Hydraulic rams in an underwater arm hang on pins between pairs of plates. Sleeves on the pins keep each ram in the middle. One size must serve two places.

- Pin: stainless steel, 19.95 mm across.
- Place 1: plates 81.4 mm apart, ram barrel 36 mm wide in the middle.
- Place 2: plates 62 mm apart, rod eye 16.5 mm wide with its bush flange. The bush is 23 mm across and flush with the eye on its other side.
- One sleeve goes on each side of the ram. Total end play between 1 and 3 mm.
- The ram swings on the pin; the sleeves carry only light side forces.
- Sea water, no grease.
- Yearly need: 96.

The two places leave almost the same room: 81.4 − 36 = 45.4 mm and 62 − 16.5 = 45.5 mm. Two sleeves of 21.5 mm fill 43 mm of it, so the play is 2.4 or 2.5 mm and one part does for both.

Acetal slides on steel and aluminium without grease and doesn't corrode. It swells slightly in water, but the bore of a loose sleeve grows with the rest of it, so it doesn't close on the pin. The bore is 20.1 mm, 0.15 mm over the pin, so that the sleeve slips on easily within the tolerances of turned plastic.

The outside is 26 mm. That is wider than the 23 mm bush, so on the eye's flush side the sleeve bears on the eye itself and can't push the bush out. The wall of about 3 mm is ample for light side forces.

It is turned from rod and parted off, with no further work.

CAD program (CadQuery, mm):

```python
"""Short sleeve."""

import cadquery as cq

RAM_PIN_D = 20
SLEEVE_BORE = RAM_PIN_D + 0.1
SLEEVE_D = 26
SLEEVE_L = (31, 21.5)

result = (
    cq.Workplane("XY")
    .circle(SLEEVE_D / 2)
    .circle(SLEEVE_BORE / 2)
    .extrude(SLEEVE_L[1])
)
```
